Please design the carrier on which a robot's battery is raised into place from below and let down again for service. The pack is 122.4 wide, 244.4 long and 140 mm high, with its edges rounded to a radius of 4 mm, and weighs 5.4 kg. Allow 5 g at door thresholds, which makes 265 N downward.

Take the middle of the pack's underside as datum, with y along its length. The robot's floor plate has its underside at this same level and an opening of 131 × 300 mm, through which the pack stands up. It offers M5 threads at (±45, ±160). A hold-down strap passes lengthwise over the pack and needs an M5 thread at (0, ±139), with its screws driven from above. The carrier hangs beneath the robot, where floors are mopped and thresholds pass, so keep it shallow. 200 a year.

The carrier is 2 mm S235 sheet, laser cut with both long sides bent up. The sides stand 20 mm above the tray's floor, 123.2 mm apart, so the pack has 0.4 mm of play each way. Outside they measure 127.2 mm and pass the opening with 1.9 mm to spare on each side.

The floor runs on at both ends as flat tongues, 114.4 mm wide and 340 mm long overall. They overlap the floor plate by 20 mm at each end and take the four M5 screws. Under the jolt each tongue carries 132 N, 38 mm from where the sides end: 132 × 38 / (114.4 × 2² / 6) = 66 N/mm², against a yield of 235.

Two pressed-in nuts hold the strap. Only the sheet's 2 mm, these nuts with their screw ends, and the four screw heads hang below the robot's floor.

The part in build123d (millimetres):

```python
"""Battery tray."""

import math
from functools import cache
from build123d import *

SHEET, BEND_R = 2, 2
CLEAR = {3: 3.4, 4: 4.5, 5: 5.5, 6: 6.6, 8: 9}  # ISO 273 medium
CLINCH = {3: (4.2, 6.3, 1.5), 4: (5.4, 7.9, 2), 5: (6.4, 8.7, 2), 6: (8.7, 11, 4), 8: (10.5, 12.7, 5.5)}  # hole, body and height of a self-clinching nut
BATTERY_W = 122.4
BATTERY_L = 244.4
BATTERY_PLAY = 0.4
TRAY_L = 340
TRAY_SIDE = 22
TRAY_SCREWS = [(x, y) for x in (-45, 45) for y in (-160, 160)]
TRAY_W, TRAY_CORNER = BATTERY_W - 8, 6  # of the tray's two tongues
STRAP_SCREWS = [(0, -139), (0, 139)]
SIDES = (-1, 1)
LOW = (Align.CENTER, Align.CENTER, Align.MIN)
CUT = Mode.SUBTRACT


def sin(degrees):
    return math.sin(math.radians(degrees))


def tan(degrees):
    return math.tan(math.radians(degrees))


def rod(d, z0, z1, at=((0, 0),), mode=Mode.ADD):
    with Locations(*[(x, y, z0) for x, y in at]):
        Cylinder(d / 2, z1 - z0, align=LOW, mode=mode)


def rounded(points):
    """A sketch through corners (x, y, radius)."""
    spots, ends = [Vector(x, y) for x, y, _ in points], []
    with BuildSketch() as outline:
        with BuildLine():
            for before, here, after, (_, _, r) in zip(spots[-1:] + spots, spots, spots[1:] + spots, points):
                a, b = (before - here).normalized(), (after - here).normalized()
                half = a.get_angle(b) / 2
                ends.append((here + a * (r / tan(half)), here + b * (r / tan(half))))
                if r:
                    ThreePointArc(ends[-1][0], here + (a + b).normalized() * (r / sin(half) - r), ends[-1][1])
            for (_, start), (end, _) in zip(ends, ends[1:] + ends):
                Line(start, end)
        make_face()
    return outline.sketch


def folded(points, thickness=SHEET, radius=BEND_R):
    """The section of a bent sheet about its middle line."""
    spots = [Vector(*p) for p in points]
    runs = [(b - a).normalized() for a, b in zip(spots, spots[1:])]
    faces = {side: [] for side in SIDES}
    for spot, a, b in zip(spots, runs[:1] + runs, runs + runs[-1:]):
        left = Vector(-a.Y - b.Y, a.X + b.X) / (1 + a.dot(b))
        for side in SIDES:
            corner, turn = spot + left * (side * thickness / 2), side * a.cross(b).Z
            faces[side].append((corner.X, corner.Y, 0 if abs(turn) < 1e-6 else radius + thickness * (turn < 0)))
    return rounded(faces[1] + faces[-1][::-1])


@cache
def make_battery_tray():
    """Carries the pack from below, and comes down with it once that is unplugged. z = 0 is the tray's underside; the pack's underside, the datum, lies at z = 2"""
    x = (BATTERY_W + SHEET) / 2 + BATTERY_PLAY
    with BuildPart() as tray:
        with BuildSketch(Plane.XZ):
            add(folded([(-x, TRAY_SIDE), (-x, SHEET / 2), (x, SHEET / 2), (x, TRAY_SIDE)]))
        extrude(amount=BATTERY_L / 2, both=True)
        with BuildSketch():
            RectangleRounded(TRAY_W, TRAY_L, TRAY_CORNER)
        extrude(amount=SHEET)
        rod(CLEAR[5], 0, SHEET, TRAY_SCREWS, CUT)
        rod(CLINCH[5][0], 0, SHEET, STRAP_SCREWS, CUT)
    return tray.part


result = make_battery_tray()
```
